The front of a small robot's shell carries three upright ornamental bars; this is the middle one, the longest. There are 200 to make a year.

Its place is a round-ended recess in the flat front wall, 3.4 mm wide, 16.3 mm high and 1.25 mm deep. The neighbouring bars are 3 mm wide and stand 5.4 mm away on each side, centre to centre. The front wheels reach 11.5 mm ahead of the wall, and the bar should stay well behind them. It should stand out enough to catch the light. Nothing loads it but children's fingers, which must neither pick it out nor find a sharp edge.

The recess sets the outline: a round-ended bar 3 mm wide and 15.5 mm long, with 0.2 mm of room a side and 0.8 mm in height for glue and print tolerance.

The thickness is free. At 3 mm, 1.25 mm sits in the recess, so its walls take the push of a finger, and 1.75 mm stands out. That is plain to see and nearly 10 mm behind the front of the wheels. The outer edge is rounded by 0.5 mm.

Being a separate piece, it can have its own colour without paint. It is printed in PLA, solid and in fine layers, on the face that is glued, so that face is flat and the rounded one needs no support.

The model, in build123d:

```python
"""Long trim bar."""

from build123d import *

TRIM_W = 3
TRIM_T = 3
TRIM_LONG = 15.5
TRIM_R = 0.5
length = TRIM_LONG

with BuildPart() as bar:
    with BuildSketch():
        SlotOverall(length, TRIM_W, rotation=90)
    extrude(amount=TRIM_T)
    fillet(bar.edges().group_by(Axis.Z)[-1], TRIM_R)

result = bar.part
```
